On a therapy glove, air enters a chain of flexible tubes that bends a finger. This is the chain's first tube, lying over the back of the hand. Datum is the front face of the inlet cap, on the air line, 12.5 mm above the cloth. The cap's socket is 9 mm across and 6.8 mm deep. A clip with a 13.2 mm gap holds the tube from x = 18.75 to 27.25; up to there it stays straight. The next clip's face is 14.5 mm further along the cloth. Between these clips the tube must flex from 0 to 30 degrees about a line on the cloth, resting near 18. Its far end joins a bell bored to 11.9 mm and 7.5 mm deep. Both ends are cemented in.

Air cycles between +1 and -0.6 bar, for up to four 20-minute sessions a day. Nothing may stand more than 9.7 mm from the air line, as cross beams of the foot below pass under the folds. We make 100,000 a year.

A thin, airtight wall that folds in every direction is a blow-moulded shape, here in flexible PVC. The folds average 0.45 mm thick, and hoop stress at a crest is about 0.1 × 9.5 / 0.45 = 2 MPa.

The straight part has four folds. A plain land, 13 mm across and 8.5 mm long, sits in the clip's 13.2 mm gap. Five more folds follow, blown in the 18-degree rest curve so that they are worked both ways from it rather than only stretched. Crests are 19 mm across, so they stand 9.5 mm from the air line, 0.2 mm inside the 9.7 mm allowed, but only with no air in the tube. At +1 bar a straight fold, 4.3 mm long with 8 mm of wall, carries an average hoop stress of 0.1 × 8 × 4.3 / (8 × 0.45) = 1 MPa. Flexible PVC with a modulus of about 20 MPa then stretches 5%, so the crests grow by 0.4 mm to 9.9 mm and press on the cross beams. This misses the limit: the crests must come down to 18 mm across, which swell to about 9.4 mm from the air line. Those shallower folds are stiffer, so their bending must be tested too. Crests of 1 mm radius and valleys of 0.5 mm avoid sharp creases.

Both joints use outsides that the mould sizes: a 9 mm inlet neck, 6.5 mm long, and a 12 mm outlet neck that presses into the 11.9 mm bell up to a step. Plain walls there are 1 mm thick. Fatigue life of the folds has to be tested.

The part in CadQuery (millimetres):

```python
"""Root bellows."""

import math
import cadquery as cq

PITCH = 23  # station to station, along the cloth
ROOT_PITCH = 27  # inlet cap to first clip: both stand on one ribbed foot, so this section does not bend
AXIS_H = 12.5  # the bellows' axis over the cloth: the lever of the drive
KNUCKLE = 18  # bend of the section on the back of the hand
CREST_D, ROOT_D, CREST_R, VALLEY_R = 19, 13, 1, 0.5
FOLDS, ROOT_FOLDS = 5, 4
SKIN, LAND_WALL = 0.45, 1  # the folds' mean wall, and the thicker plain lands; no fit lies on a bore as it is blown
NECK_D, NECK_L, NECK_STEP = 12, 8, 0.5  # the mould sizes the neck; it goes into the next bell up to its step, under the clip
INLET_NECK_D, INLET_NECK_L, INLET_SHOULDER = 9, 6.5, 1.5
FACE_ANGLE = 118  # open ends are faced to a cone, which is the bell's lead-in
CLIP_L = 8.5
INLET_L = 8


def fold_frame(bend, part):
    """The frame on the axis at that part of a section's folds."""
    if not bend:
        return cq.Location((INLET_SHOULDER + part * (ROOT_PITCH - (CLIP_L + INLET_L) / 2 - INLET_SHOULDER), 0, 0))
    radius = AXIS_H + (PITCH - CLIP_L) / 2 / math.tan(math.radians(bend / 2))
    return cq.Location((0, 0, -radius)) * cq.Location((0, 0, 0), (0, 1, 0), bend * part) * cq.Location((0, 0, radius))


def fold_arcs(place, bend, less):
    """The valleys and crests of a section, each as rings (frame, x, radius); less gives their inside."""
    folds = FOLDS if bend else ROOT_FOLDS
    first_valley, first_crest = [cq.Vector(*fold_frame(bend, part).toTuple()[0]) for part in (0, 0.5 / folds)]
    run = (first_crest - first_valley).Length
    rise = (CREST_D - ROOT_D) / 2 - CREST_R - VALLEY_R
    flank = math.atan2(rise, run) + math.asin((CREST_R + VALLEY_R) / math.hypot(rise, run))

    def arc(at, centre, radius, first, last):
        turns = [flank * (first + (last - first) * k / 4) for k in range(5)]
        frame = place * fold_frame(bend, at / folds)
        return [(frame, abs(radius) * math.sin(a), centre + radius * math.cos(a)) for a in turns]

    valley, crest = (ROOT_D / 2 + VALLEY_R, -VALLEY_R - less), (CREST_D / 2 - CREST_R, CREST_R - less)
    return [arc(k / 2, *(crest if k % 2 else valley), -int(k > 0), int(k < 2 * folds)) for k in range(2 * folds + 1)]


PAST_FIRST_CLIP = cq.Location((ROOT_PITCH + (CLIP_L - INLET_L) / 2, 0, 0))
FOLDS_END = PAST_FIRST_CLIP * fold_frame(KNUCKLE, 1)


def loft_sides(wires, ruled=False):
    """The skin through the wires, without its flat ends."""
    return [face for face in cq.Solid.makeLoft(wires, ruled).Faces() if face.geomType() != "PLANE"]


def bellows_body(inside=False, longer=0):
    """The outside of the root bellows, or the room in it; longer lengthens its open ends."""
    skin, land, start = SKIN * inside, LAND_WALL * inside, cq.Location()

    def rings(place, *outline):
        return [[(place, x, r)] for x, r in outline]

    bands = rings(start, (-INLET_NECK_L - longer, INLET_NECK_D / 2 - land), (land / 4, INLET_NECK_D / 2 - land))
    bands += fold_arcs(start, 0, skin)
    if inside:
        bands += rings(PAST_FIRST_CLIP, (land - CLIP_L, ROOT_D / 2 - land), (-land, ROOT_D / 2 - land))
    bands += fold_arcs(PAST_FIRST_CLIP, KNUCKLE, skin)
    bands += rings(FOLDS_END, (NECK_STEP, NECK_D / 2 - land), (NECK_L + longer, NECK_D / 2 - land))

    bands = [
        [cq.Wire.makeCircle(r, cq.Vector(x, 0, 0), cq.Vector(1, 0, 0)).moved(place) for place, x, r in band]
        for band in bands
    ]
    faces = [cq.Face.makeFromWires(bands[0][0]), cq.Face.makeFromWires(bands[-1][0])]
    for band in bands:
        if len(band) > 1:
            faces += loft_sides(band)
    for a, b in zip(bands, bands[1:]):
        faces += loft_sides([a[-1], b[0]], ruled=True)
    return cq.Solid.makeSolid(cq.Shell.makeShell(faces))


def facing(d, x, inward):
    """The cone that faces an open end of that diameter at x."""
    height = d / 4 / math.tan(math.radians(FACE_ANGLE / 2))
    return cq.Solid.makeCone(d / 2, d / 4, height, cq.Vector(x, 0, 0), cq.Vector(inward, 0, 0))


result = (
    cq.Workplane(obj=bellows_body())
    .cut(cq.Workplane(obj=bellows_body(True, 1)))
    .cut(cq.Workplane(obj=facing(INLET_NECK_D, -INLET_NECK_L, 1)))
    .cut(cq.Workplane(obj=facing(NECK_D, NECK_L, -1).moved(FOLDS_END)))
)
```
